Two halves of a wheeled machine rock against each other by ±8° about a lengthwise shaft. This part is the housing of that shaft in the head-end frame.

Measure from its rear end face, along the shaft:
- The 40 mm shaft runs in two flanged bronze bushes, 48 mm outside and 30 mm long, with 4 mm flanges. They are pressed in, one from each end.
- Shaft collar and end washer stand 218.3 mm apart and need 0.3 mm of play in all.
- Two frame plates, 4.76 mm thick, are welded round it, starting at 110.9 and 185.9 mm.
- Flat covers lie 56.6 mm above and 61.6 mm below the axis, from 106 mm on.

Steering puts up to 1320 N m across the shaft: 6 kN at its longest lever, 220 mm. The joint is greased by hand from the side, behind the first plate. Expect slurry and hosing. We need 120 a year.

Collar, washer and flanges leave 210 mm for the length. The bush centres are then 180 mm apart, so 1320 N m loads each with 7.3 kN, or 6.1 MPa on 40 by 30 mm.

I turn it from S355 hollow bar, which welds well to the plates. Welding two plates round it would pull a finished bore out of line, so the bore keeps stock and is brought to 48 mm in one pass afterwards. Both mouths have a 0.5 mm chamfer to start the bushes.

The outside is 69 mm, a 10.5 mm wall. The rear bush hangs 96 mm behind the first plate: 7.3 kN × 96 mm is 700 N m, only 28 MPa. The wall also holds the full thread of an M6 grease nipple. That hole sits 70 mm from the rear end, between the bushes and still behind the first plate, where a grease gun reaches it.

The part in CadQuery (millimetres):

```python
"""Rocker tube."""

import cadquery as cq

KING_SEAT = 48
ROCKER_TUBE_D, ROCKER_TUBE_L = 69, 210
ROCKER_NIPPLE_AT = 70


def make_rocker_tube():
    tube = (
        cq.Workplane("XY")
        .circle(ROCKER_TUBE_D / 2)
        .extrude(ROCKER_TUBE_L)
        .edges("%CIRCLE")
        .chamfer(1)
        .faces(">Z")
        .workplane()
        .hole(KING_SEAT)
        .edges(cq.selectors.RadiusNthSelector(0))
        .chamfer(0.5)
    )
    nipple_hole = (
        cq.Workplane("YZ")
        .center(0, ROCKER_NIPPLE_AT)
        .circle(6 / 2)
        .extrude(ROCKER_TUBE_D)
    )
    return tube.cut(nipple_hole)


result = make_rocker_tube()
```
